Three stations along a vehicle's frame need a cross member, 300 a year in all, and I want one part for all three.

Take the middle of the member as datum. It is welded between two side rails, 50.8 high, whose inner faces are at x = ±290.6. Its top must be flush with theirs.

Two flat equipment carriers lie on top, each spanning two neighbouring stations. One is held by M5 screws at x = ±25, the other at x = ±170. Nobody can reach a nut from below or inside.

The rear station also carries the suspension. Saddle plates welded round its lower 30 mm hold a pivot on each side, centred at x = ±204 and 63.3 below the datum. Each pivot pushes up with as much as 2.6 kN, bumps included. The saddles accept a member 25.4 wide.

The rear station decides the section. Each pivot stands 86.6 mm in from its rail, so 2.6 kN makes 225 N m between the pivots.

Upright S235 tube, 25.4 x 50.8 x 2.1, fits the saddles and matches the rails' height. Its weakest sections are at the screw holes, which lie in the top wall where the stress is highest. With the hole taken out, 225 N m gives about 72 MPa, well under the 235 MPa yield.

The tube is sawn to 581.2 mm and has four holes in its top wall, at ±25 and ±170. They are 7 mm, countersunk to 8, for flush M5 rivet nuts, so the carriers lie flat and need no nut behind. The front and rear stations each leave two holes unused. That costs a few seconds of drilling and saves keeping three similar tubes apart at the welding jig.

The model, in build123d:

```python
"""Centre cross tube."""

from build123d import *

TUBE, TUBE_H, WALL, TUBE_R = 25.4, 50.8, 2.1, 3  # welded steel tube
RIVET_HOLE = 7
RIVET_HEAD = 8
WIDTH = 650
HALF = WIDTH / 2
FRAME_INSET = 9  # from the vehicle's side, at HALF, in to the side rail's outer face
FRAME_X = HALF - FRAME_INSET
CROSS_L = 2 * (FRAME_X - TUBE)
BRIDGE_SCREW_X = 25
PLATE_SCREW_X = 170
UP = (0, 0, 1)
SIDES = (-1, 1)


def facing(point, way=UP):
    """A place whose z points along way."""
    return Plane(point, z_dir=way).location


def rivet_holes(points, way):
    """Through the near wall of a tube, whose face looks along way."""
    with Locations(*[facing(p, way) for p in points]):
        CounterSinkHole(RIVET_HOLE / 2, RIVET_HEAD / 2, TUBE / 2, 90)


def tube_section(plane, width, height):
    with BuildSketch(plane) as sketch:
        RectangleRounded(width, height, TUBE_R)
        RectangleRounded(width - 2 * WALL, height - 2 * WALL, TUBE_R - WALL, mode=Mode.SUBTRACT)
    return sketch.sketch


with BuildPart() as tube:
    extrude(tube_section(Plane.YZ, TUBE, TUBE_H), CROSS_L / 2, both=True)
    rivet_holes([(s * x, 0, TUBE_H / 2) for s in SIDES for x in (BRIDGE_SCREW_X, PLATE_SCREW_X)], UP)

result = tube.part
```
